Between the two bearings of a wafer chuck's spindle sits a spacer, and its length decides their preload. Please design it; we build 40 spindles a year.

The bearings are an angular contact pair, 60 × 95 × 18 mm, mounted back to back, with a light preload ground into their rings. Two shoulders in the housing hold the outer rings 43 mm apart, nominally; each housing is measured. A lock nut M60 × 2, tightened to 100 N m, clamps the inner rings against your part. Their faces reach from 60 to 74 mm diameter.

The shaft's two bearing seats measure 60.01 mm, and each runs on 2 mm beyond its bearing. Between them the shaft is 59 mm thick. The spacer goes on from one end, over a seat. The housing's bore around it is 86 mm, and the space between is for grease. It turns with the shaft, at 300 rpm at most.

In a back-to-back pair the nut draws the inner rings together. If the spacer is shorter than the distance between the housing's shoulders, the preload rises; if it is longer, the preload falls. So it is turned with stock on both faces, which are then ground parallel, to the length measured in its own housing. Nominally that is 43 mm.

The outside is 72 mm. It stays within the inner rings' faces, clear of the outer rings, and leaves 7 mm all round for grease.

The bore is 60.1 mm. It slides over the 60.01 mm seats, and the 2 mm of seat at each end then centre it.

C45 tube is stiff enough unhardened. The nut clamps with roughly 100 / (0.2 × 0.06) = 8.3 kN. On 1,235 mm² that is 6.7 MPa, which shortens the spacer by 6.7 × 43 / 210,000 = 1.4 µm. Small chamfers keep burrs off the faces. It runs in grease and stays bare.

The part in OpenSCAD (millimetres):

```openscad
// Bearing spacer. The lock nut clamps both inner rings solid against it.

$fn = 180;

HOUSING_H = 89;
CHUCK_BEARING = [60, 95, 18];
CHUCK_SEAL = [70, 95, 10];
BEARING_SPACER_D = 72;
BEARING_SPACER_H = HOUSING_H - 2 * CHUCK_BEARING[2] - CHUCK_SEAL[2];

outer_r = BEARING_SPACER_D / 2;
bore_r = (CHUCK_BEARING[0] + 0.1) / 2;
outer_lead = 0.5;
bore_lead = 0.3;

rotate_extrude()
    polygon([
        [bore_r + bore_lead, 0],
        [outer_r - outer_lead, 0],
        [outer_r, outer_lead],
        [outer_r, BEARING_SPACER_H - outer_lead],
        [outer_r - outer_lead, BEARING_SPACER_H],
        [bore_r + bore_lead, BEARING_SPACER_H],
        [bore_r, BEARING_SPACER_H - bore_lead],
        [bore_r, bore_lead]
    ]);
```
